We need the pin that takes one pole's current through a battery box's wall. A nylon barrel is moulded round it. Heights are from the wall's outer face, positive into the box.

- **Inside:** a cable lug with an 8.4 mm hole, under an M8 nut tightened to 10 N m. Only the nylon stops the pin turning. The barrel's nylon runs from -0.6 mm to +17.5 mm and is 17.2 mm across at its narrowest.
- **Outside:** twelve sprung contacts on a 7.8 mm circle, each to be spread 0.1 mm. They touch at -14.3 mm, or up to 0.8 mm further out with play, and drag with about 36 N. The socket's floor is at -20.8 mm.
- **Outer end:** a 4 mm long finger guard snaps in. Its legs are 3.5 mm across and 6.8 mm long, with 4.2 mm barbs catching 5.1 mm deep.

Its current path needs at least 35 mm² for 150 A, and for 4 kA over 0.1 s, at -40 to 125 °C. Yearly need: 100,000.

The nut decides the material. At 10 N m it pulls with about 10 / (0.2 x 0.008) = 6.3 kN, which is 194 MPa in the 6.4 mm thread relief. Soft copper would yield there, so I use CuCr1Zr, turned from bar and silver plated.

- **Shoulder:** it stands at +18.7 mm, 1.2 mm above the barrel, so the nut clamps the lug on metal and not on nylon.
- **Hold in the nylon:** the 12 mm body is knurled over about 10 mm. The nut's torque shears the nylon there at 10,000 / (2π x 6² x 10) = 4.4 MPa. Two milled flats on the head help. A groove under the head stops the pin being pushed into the box.
- **Contact end:** 8 mm, within 0.01, gives the 0.1 mm spread. It ends at -16.3 mm, so the contacts' middles stay at least 1.2 mm from its end and the guard clears the socket's floor by 0.5 mm.
- **Guard's hole:** 3.6 mm, with a 4.3 mm groove for the barbs. The groove leaves π/4 x (8² - 4.3²) = 35.7 mm².

The part in FreeCAD (millimetres):

```python
"""Pin: origin in the middle of the shoulder that the cable lug lies on, 18.7 mm into the box from the wall's outer face; z points into the box."""

from math import radians, tan
import FreeCAD as App
import Part
from FreeCAD import Vector

stud_d = 8
stud_l = 14
stud_chamfer = 0.9
relief_d, relief_l = 6.4, 2.5
head_d = 14
head_flats = 10.4
head_l = 5
body_d, body_l = 12, 17.5                                       # knurled: 10 N m on the stud shear the nylon at 4.4 MPa, 15 N m at 6.6
anchor_d, anchor_w = 10, 2                                      # the groove under the head keys it in the moulding
pin_d, pin_l = 8, 35
nose_bore, nose_depth = 3.6, 7.5
nose_groove_d, nose_groove_z, nose_groove_w = 4.3, 4.9, 2


def turned(*outline):
    """A round body about Z from its (radius, z) outline."""
    points = [Vector(r, 0, z) for r, z in outline]
    section = Part.Face(Part.makePolygon(points + points[:1]))
    return section.revolve(Vector(0, 0, 0), Vector(0, 0, 1), 360)


groove = [(head_d / 2, -head_l), (anchor_d / 2, -head_l), (anchor_d / 2, -head_l - anchor_w), (body_d / 2, -head_l - anchor_w)]
pin = turned((0, stud_l), (stud_d / 2 - stud_chamfer, stud_l), (stud_d / 2, stud_l - stud_chamfer),
             (stud_d / 2, relief_l + stud_chamfer), (relief_d / 2, relief_l), (relief_d / 2, 0),
             (head_d / 2 - 0.3, 0), (head_d / 2, -0.3), *groove, (body_d / 2, -body_l),
             (pin_d / 2, -body_l), (pin_d / 2, 0.4 - pin_l), (pin_d / 2 - 0.15, -pin_l), (0, -pin_l))
# both corners of the step from body to pin
step = [e for e in pin.Edges if isinstance(e.Curve, Part.Circle) and abs(e.CenterOfMass.z + body_l) < 0.01]
pin = pin.makeFillet(0.5, step)

# flats on the head
for x in (head_flats / 2, -head_flats / 2 - head_d):
    pin = pin.cut(Part.makeBox(head_d, 2 * head_d, head_l, Vector(x, -head_d, -head_l)))

# hole and groove for the tip's legs
bore, groove, groove_top = nose_bore / 2, nose_groove_d / 2, nose_groove_z + nose_groove_w
nose = turned((0, 0), (bore, 0), (bore, nose_groove_z), (groove, nose_groove_z), (groove, groove_top), (bore, groove_top),
              (bore, nose_depth), (0, nose_depth + bore * tan(radians(20))))
pin = pin.cut(nose.translated(Vector(0, 0, -pin_l)))

result = pin
Part.show(result)
```
